Please design the left moving handle of a cross trainer, for a standing adult. The datum is the pivot of the swing arm that carries it; the arm moves in an upright plane.

- The handle fits over a round steel spigot, 28.6 mm in diameter, whose top is 104 mm above the datum. The weld at the spigot's foot needs space up to 20 mm.
- Two bolts join them at 45 and 82 mm, with an 8 mm square neck at the front and an M6 screw at the rear.
- The arm swings from 5 degrees forward to 21 degrees back. The stroke of a hand 570 mm up should be centred within 65 mm of the pivot, fore and aft.
- A fixed handlebar's outer face is 35 mm inboard of the arm's plane. Keep 100 mm between it and the grip for knuckles.
- Stay within 200 mm outboard and 820 mm above the datum.
- Users of 1.55 to 1.90 m hold it where it suits them.

Each hand pushes or pulls with up to 300 N, about 570 mm up. Sweat; 20,000 a year.

Knuckle room and a centred stroke both ask for a grip that isn't straight above the arm. One tube with two bends does this: it leaves the spigot upright, runs outward and forward, then turns upright again. The grip ends up 136 mm outboard and 136 mm ahead of the pivot. Without the forward part, the arm's swing would bring the hand too far back toward the user.

The tube is 32 x 1.5 mm, which slides over the spigot with 0.4 mm of play and is a good size to hold. At the upper bolt, 300 N x 488 mm would give about 200 MPa net of the holes if the tube carried it alone; S355 allows that.

The bends have a radius of 65 mm, about two diameters. With a 1.5 mm wall, the tube must be bent over a mandrel at that radius, or it flattens. The straight foot, from 22 to 118 mm, covers the whole spigot. The upright grip is about 330 mm long and suits different heights.

At the bolts, the front holes are squared to 8.3 mm and the rear ones are 6.5 mm. The tube is powder coated.

CAD program (CadQuery, mm):

```python
"""Left handle."""

from math import cos, radians, sin, tan
import cadquery as cq

TUBE_D = 60
ARM_D = 32
ARM_WALL = 1.5
HANDLE_BOLTS = (45, 82)
HANDLE_HOLES = [(-1, 8.5), (1, 6.5)]  # direction along X, diameter
NECK_HOLE = (8.3, 8.3, 0.5)  # takes the bolt's square neck
HANDLE_R, HANDLE_FOOT, HANDLE_KNEE, HANDLE_CRANK, HANDLE_TOP = 65, 22, 161, (209, 67, 45), 618  # crank: length, bend, splay


def handle_path(side):
    """Centre line of the tube, drawn in the upright plane of its crank."""
    length, bend, splay = HANDLE_CRANK
    turn = radians(-side * splay)
    dx, dy = -cos(turn), -sin(turn)
    plane = cq.Plane(origin=(0, 0, 0), xDir=(dx, dy, 0), normal=(dy, -dx, 0))

    run, rise = sin(radians(bend)), cos(radians(bend))
    elbow_x, elbow_z = length * run, HANDLE_KNEE + length * rise
    t = HANDLE_R * tan(radians(bend / 2))  # from a corner to the ends of its arc
    return (
        cq.Workplane(plane)
        .moveTo(0, HANDLE_FOOT)
        .lineTo(0, HANDLE_KNEE - t)
        .tangentArcPoint((t * run, HANDLE_KNEE + t * rise), relative=False)
        .lineTo(elbow_x - t * run, elbow_z - t * rise)
        .tangentArcPoint((elbow_x, elbow_z + t), relative=False)
        .lineTo(elbow_x, HANDLE_TOP)
    )


side = -1
bolts = [(0, z) for z in HANDLE_BOLTS]

result = (
    cq.Workplane("XY", origin=(0, 0, HANDLE_FOOT))
    .circle(ARM_D / 2)
    .circle(ARM_D / 2 - ARM_WALL)
    .sweep(handle_path(side))
)

for way, d in HANDLE_HOLES:
    result = result.cut(cq.Workplane("YZ").pushPoints(bolts).circle(d / 2).extrude(way * ARM_D))

w, h, r = NECK_HOLE
necks = cq.Workplane("YZ").pushPoints(bolts).rect(w, h).extrude(-TUBE_D).edges("|X").fillet(r)
result = result.cut(necks)
```
